This bracket holds a 6.8 kg alternator beside the engine of a mower and lets its belt be tensioned. The alternator has two ears with M10 threads, 152 mm apart, one above the other, with its 17 mm shaft midway. Datum is the lower ear's axis, 20 mm above the steel floor. The ears lie against one face of the bracket; the 75 mm pulley runs beyond the other face and is already fitted when the unit comes in from the rear. The alternator's centre of mass lies about 62 mm from the ears' face, and its belt runs 37.5 mm from that face on the other side. To tension the belt, the shaft must move about 13 mm to the rear and 6 mm forward from upright. The belt pulls forward with about 300 N. Engine vibration, dust; 300 a year.

The pulley is already on the shaft, so a closed hole can't be threaded over it. I leave a notch 50 mm high, open to the rear, through which the shaft slides in sideways.

The alternator swings on its lower ear, in an 11 mm hole. The upper bolt runs in an 11 mm wide arc slot of 152 mm radius, from 10° behind upright to 5° ahead of it. At the shaft, 76 mm up, this gives 13 mm and 6.6 mm.

The plate is 84 mm wide, laser-cut from 6 mm S235. Beside the notch a spine of 26 mm remains. If the upper ear takes half the belt pull, 150 N acts 101 mm above the notch's lower edge: 15,150 / (6 × 26² / 6) = 22 MPa. That is only the pull in the plate's own plane. The weight hangs 65 mm from the plate's middle and bends the spine across its thin side: 67 × 65 / 152 = 29 N at the upper ear, and 29 × 101 / (26 × 6² / 6) = 19 MPa at rest. The belt, 35 mm to the other side, twists the spine with half of 300 × 35 = 10,500 N mm, which makes about 20 MPa of shear. Together that is √((22 + 19)² + 3 × 20²) = 54 MPa at rest and, if shaking triples the weight, √((22 + 57)² + 3 × 20²) = 86 MPa, against a yield strength of 235 MPa. Whether the plate resonates at some engine speed is still to be tried on the first machine. The notch's inner corners have 12 mm radii against fatigue. The straight foot is welded to the floor.

The part in build123d (millimetres):

```python
"""Generator plate. The origin lies on the shaft's axis with the alternator upright, 76 above the lower ear's axis; x points to the rear and y up, and the ears lie on the face at z = PLATE. FLOOR_Z and GENERATOR_AT (the shaft's distance to the rear, and its height) are places on the machine."""

import math
from build123d import *

PLATE = 6
HEAVY = 10
CLEAR = {3: 3.4, 4: 4.5, 6: 6.6, 8: 9, 10: 11, 12: 13.5, 16: 17}  # clearance holes
FLOOR_Z = 172
GENERATOR_AT = (518, 268)
GENERATOR_EAR = 76
GENERATOR_PLATE_W = 84
GENERATOR_SWING = (80, 95)


def polar(r, angle, about=(0, 0)):
    return (about[0] + r * math.cos(math.radians(angle)), about[1] + r * math.sin(math.radians(angle)))


def face_of(edges):
    face = Face(Wire(edges))
    return face if face.normal_at().Z > 0 else -face


def outline(corners):
    """A polygon; a corner (x, y, r) is rounded."""
    points, ends, edges = [Vector(*c[:2]) for c in corners], [], []
    for k, corner in enumerate(corners):
        here = points[k]
        back, on = (points[k - 1] - here).normalized(), (points[(k + 1) % len(points)] - here).normalized()
        half, r = math.radians(back.get_angle(on)) / 2, corner[2] if len(corner) > 2 else 0
        run = r / math.tan(half)
        ends.append((here + back * run, here + (back + on).normalized() * (r / math.sin(half) - r) if r else None, here + on * run))
    for (start, middle, end), following in zip(ends, ends[1:] + ends[:1]):
        if middle is not None:
            edges.append(Edge.make_three_point_arc(start, middle, end))
        if (following[0] - end).length > 1e-6:
            edges.append(Edge.make_line(end, following[0]))
    return face_of(edges)


def holes(points, d, plane=Plane.XY, depth=None):
    """Round holes through a plate that lies on plane; with depth, only so far to each side of it."""
    with Locations(*(plane.location * Pos(*p) for p in points)):
        Cylinder(d / 2, 2 * (depth or 4 * HEAVY), mode=Mode.SUBTRACT)


foot, half = FLOOR_Z - GENERATOR_AT[1], GENERATOR_PLATE_W / 2
with BuildPart() as part:
    extrude(outline([(-half, foot), (half, foot), (half, -25, 4), (-16, -25, 12), (-16, 25, 12), (half, 25, 4), (half, GENERATOR_EAR + 18, 10), (-half, GENERATOR_EAR + 18, 10)]), PLATE)
    holes([(0, -GENERATOR_EAR)], CLEAR[10])
    with BuildSketch():  # the belt is tensioned by swinging the generator in this slot
        SlotArc(Edge.make_three_point_arc(*(polar(2 * GENERATOR_EAR, a, (0, -GENERATOR_EAR)) for a in (GENERATOR_SWING[0], 90, GENERATOR_SWING[1]))), CLEAR[10])
    extrude(amount=PLATE, mode=Mode.SUBTRACT)

result = part.part
```
